A tool setter stands on a steel pedestal, a square tube of 180 mm with 12 mm outer corners, 258 mm tall. One face has a 40 mm inspection hole at its centre. We need a lid for that hole.

Measured from the hole's centre, the face has four M4 threads at 43 mm to each side and 87 mm up and down. The lid must lie on the flat of the face, which is 156 mm wide, and not stand above or below the tube. It carries no load beyond a knock from a boot or a piece of timber. Wood dust is everywhere, and people brush past, so no sharp edges. Quantity: 600 a year.

The lid only has to cover a hole and survive knocks, so it is a flat 2 mm sheet of S235, laser cut, tumbled to take the edges off, and painted. No bends are needed: the tube face backs it everywhere except over the 40 mm hole.

The four threads set the least size. At 104 mm wide, each screw centre has 9 mm of sheet beside it, enough to carry a 7 mm screw head with 5.5 mm outside it. The height is 220 mm, which leaves 19 mm of tube face free above and below. Corners are rounded to 4 mm. The holes are 4.5 mm, so the lid drops onto all four M4 without fitting.

The model, in OpenSCAD:

```openscad
// Pedestal cover.

$fn = 96;

eps = 0.01;

CLEARANCE_4 = 4.5;
BRIDGE_SHEET = 2;

HATCH_SIZE = [104, 220];
HATCH_CORNER = 4;
HATCH_SCREWS = corners(43, 87);

function corners(a, b) = [[a, -b], [a, b], [-a, b], [-a, -b]];

module rounded_rectangle(size, r) {
    offset(r)
        square([size.x - 2 * r, size.y - 2 * r], center = true);
}

module pierce(d, places, depth) {
    for (p = places)
        translate([p.x, p.y, -eps])
            cylinder(d = d, h = depth + 2 * eps);
}

difference() {
    linear_extrude(BRIDGE_SHEET)
        rounded_rectangle(HATCH_SIZE, HATCH_CORNER);
    pierce(CLEARANCE_4, HATCH_SCREWS, BRIDGE_SHEET);
}
```
